On each side of an RJ45 jack's cavity, a spring has to connect the plug's metal shell to the cast body. The plug's side is 5.84 mm from the jack's centre plane. The body's groove starts 0.9 mm behind the jack's face. It is 2.7 mm wide there, with its floor 6.3 mm from the centre plane; 8.45 mm behind the face it is 2.9 mm wide, with its floor at 6.4 mm, and this floor runs on into a wider room. The cavity's own wall stands at 6.0 mm near the mouth, and the plug slides straight in past it, 750 times.

For fixing there is a pocket in a nylon part, 9.7 to 10.1 mm behind the face, 2.34 mm wide, and open toward the groove from 6.2 down to 5.3 mm from the centre plane. Over the groove's floor the nylon part begins 8.55 mm behind the face, so from there to the pocket the spring has to lie flat between the two. With two in a jack, 1,000,000 are needed a year.

There is only about half a millimetre between groove floor and plug, so the spring is a thin leaf: phosphor bronze, 0.1 mm thick and 2.4 mm wide, stamped and nickel plated.

It lies along the groove's floor, then rises 0.65 mm to a crest 4 mm behind the face, where the plug presses it back by about 0.2 mm. From the crest it falls again to a tip beside the groove's floor. The tip lies deeper than the cavity's wall, so an entering plug cannot catch it and meets a slope of about 12° instead. With its tip bearing on the floor, the leaf works as an arch and presses harder than a free finger this thin.

At the rear a hook, 1.0 mm high, is pressed edgewise into the pocket. Its 2.4 mm width in 2.34 mm holds it without glue or solder. Bends have an inner radius of 0.4 mm, four times the thickness.

The model, in CadQuery:

```python
"""Shield spring. x = 0 is the jack's face; y = 0 lies 6.38 mm from the jack's centre plane, and y runs toward the plug."""

import cadquery as cq

COMB_X = 8.55  # where the nylon part begins over the leaf, which rises ahead of it
LEAF_T, LEAF_W, LEAF_R = 0.1, 2.4, 0.4
LEAF_TIP, LEAF_CREST_X, LEAF_RISE, LEAF_HOOK = 1.4, 4.0, 0.65, 1.0
POCKET_X, POCKET_L = 9.7, 0.4  # the pocket in the nylon part, into which the hook is pressed edgewise


def leaf_line():
    """The middle line from the hook to the tip; v runs from the body's wall toward the plug."""
    hook, v = POCKET_X + POCKET_L - LEAF_T, LEAF_T / 2
    return [(hook, LEAF_HOOK), (hook, v), (COMB_X, v), (LEAF_CREST_X, v + LEAF_RISE), (LEAF_TIP, v + 0.08)]


def leaf_side(points, distance):
    """The line moved sideways, to the left of its run, with sharp corners."""
    points = [cq.Vector(x, y, 0) for x, y in points]
    normals = [cq.Vector(a.y - b.y, b.x - a.x, 0).normalized() for a, b in zip(points, points[1:])]
    return [
        p + (m + n) * (distance / (1 + m.dot(n)))
        for p, m, n in zip(points, normals[:1] + normals, normals + normals[-1:])
    ]


points = leaf_line()
radius = LEAF_R
thickness = LEAF_T
width = LEAF_W

left = leaf_side(points, thickness / 2)
right = leaf_side(points, -thickness / 2)

result = (
    cq.Workplane("XY", origin=(0, 0, -width / 2))
    .polyline([p.toTuple()[:2] for p in left + right[::-1]])
    .close()
    .extrude(width)
)

# the bends, each with its outer and inner corner; the crest bends the other way
for outer, inner in [(left[1], right[1]), (left[2], right[2]), (right[3], left[3])]:
    for corner, r in [(outer, radius + thickness), (inner, radius)]:
        result = result.edges("|Z").edges(cq.selectors.NearestToPointSelector(corner.toTuple())).fillet(r)
```
